- This block holds a robot's hub motor by its fixed axle and slides up and down on two posts, 15 mm each way.
- Datum: the axle's centre in mid travel; x along the robot, z up.
- Axle: 16 mm across, with a flat 6.5 mm above centre. It must drop in from above and be clamped on the flat.
- Posts: 12 mm, at x = ±48. Each runs in two bought ball bushes, 21 mm outside, 30 mm long, rated 410 N.
- The springs' flat washers, 24 mm across, bear round each post at z = 46.
- Upper stops: pads at x = ±71, faces at z = 0.5. Lower stops: rubber rings round the posts, tops at z = -37.
- The plate above has an opening 130 mm long; the frame's legs stand at x = ±82.
- A brake lies 21 mm outboard of the posts' plane.
- Wheel load, 54 mm outboard: 240 N driving, 600 N if tipping; torque up to 15 N m. 2,000 a year.

Two parallel bush bores and an axle seat must agree closely, so the block is milled from 6061 flat bar with all seats cut in one set-up.

Two towers hold the bushes. They reach from z = -22 to 46, which spaces the bush centres 38 mm apart. The overhung wheel then loads each bush with 240 × 54 / 38 / 2 = 170 N. The torque adds 15,000 / 38 / 2 = 197 N at right angles. With the wheel's push the worst bush takes about 350 N, under its 410 N. Tipping gives about 425 N for a moment, just over the rating.

The towers end at x = ±63 and pass through the plate's opening. Low ears run on to ±77. Their tops, at z = -14.5, meet the pads after 15 mm, and the underside meets the rubber after 15 mm the other way.

The axle lies in an open U-slot with 14 mm of metal below it. The saddle's top is at z = 6, half a millimetre under the flat, so a clamp plate bears on the axle first. Four M6 threads take its screws. The block is 40 mm wide, 1 mm clear of the brake.

CAD program (build123d, mm):

```python
"""Carrier. Origin on the axle. Two towers hold the bushes, the saddle between them holds the motor."""

import math
from build123d import *

PITCH = {3: 0.5, 4: 0.7, 5: 0.8, 6: 1, 8: 1.25, 10: 1.5}


def corners(dx, dy, x=0, y=0):
    return [(x + i * dx, y + j * dy) for i in (-1, 1) for j in (-1, 1)]


PLATE_Z = 86
WHEEL_D = 165
AXLE_Z = WHEEL_D / 2
AXLE_D = 16
MODULE_W = 40
TRAVEL = 15
GUIDE_X = 48
CARRIER_L, CARRIER_LOW, CARRIER_HIGH, TOWER_X, GAP_X = 154, 22, 46, 63, 32  # low and high: from the axle
SADDLE_TOP = 6
BUSH_D = 21
EDGE_BREAK = 0.5
CLAMP_M = 6
CLAMP_TAP = 16
CLAMP_SCREWS = corners(14, 10)
PAD_T = 3
EAR_TOP = PLATE_Z - PAD_T - TRAVEL - AXLE_Z  # the carrier's ears meet the pads at full bump


def tan(degrees):
    return math.tan(math.radians(degrees))


def outline(points, plane=Plane.XY):
    """A sketch through the corners (u, v); a third number rounds that corner."""
    with BuildSketch(plane) as sketch:
        Polygon(*[p[:2] for p in points], align=None)
        for u, v, *radius in points:
            if radius:
                fillet(sketch.vertices().sort_by_distance((u, v, 0))[0], radius[0])
    return sketch.sketch


def mirrored(half):
    """The whole of a symmetric outline from its half at u >= 0."""
    return [*half, *[(-p[0], *p[1:]) for p in reversed(half) if p[0]]]


def spun(*points):
    """A solid of revolution about z through the corners (r, z)."""
    with BuildPart() as solid:
        revolve(outline(points, Plane.XZ), Axis.Z)
    return solid.part


def tap_drill(m):
    return round(m - PITCH[m] + 0.01, 1)


def tapped(m, depth):
    """A blind tapped hole down from z = 0, with its drilled run-out and point."""
    core, deep = tap_drill(m) / 2, depth + 3 * PITCH[m]
    return spun((0, 0), (m / 2, 0), (m / 2, -depth), (core, -depth), (core, -deep), (0, -deep - core * tan(20)))


half = [(CARRIER_L / 2, -CARRIER_LOW), (CARRIER_L / 2, EAR_TOP), (TOWER_X, EAR_TOP), (TOWER_X, CARRIER_HIGH), (GAP_X, CARRIER_HIGH), (GAP_X, SADDLE_TOP)]
seat, lead = BUSH_D / 2, EDGE_BREAK  # 21 H7
with BuildPart() as carrier:
    extrude(outline(mirrored(half), Plane.XZ), amount=MODULE_W / 2, both=True)
    with BuildSketch(Plane.XZ), Locations((0, AXLE_D / 2)):
        SlotCenterToCenter(AXLE_D, AXLE_D, rotation=90)
    extrude(amount=MODULE_W, both=True, mode=Mode.SUBTRACT)
    with Locations((-GUIDE_X, 0), (GUIDE_X, 0)):
        add(spun((0, -CARRIER_LOW), (seat + lead, -CARRIER_LOW), (seat, lead - CARRIER_LOW), (seat, CARRIER_HIGH - lead), (seat + lead, CARRIER_HIGH), (0, CARRIER_HIGH)), mode=Mode.SUBTRACT)
    with Locations(*[(x, y, SADDLE_TOP) for x, y in CLAMP_SCREWS]):
        add(tapped(CLAMP_M, CLAMP_TAP), mode=Mode.SUBTRACT)

result = carrier.part
```
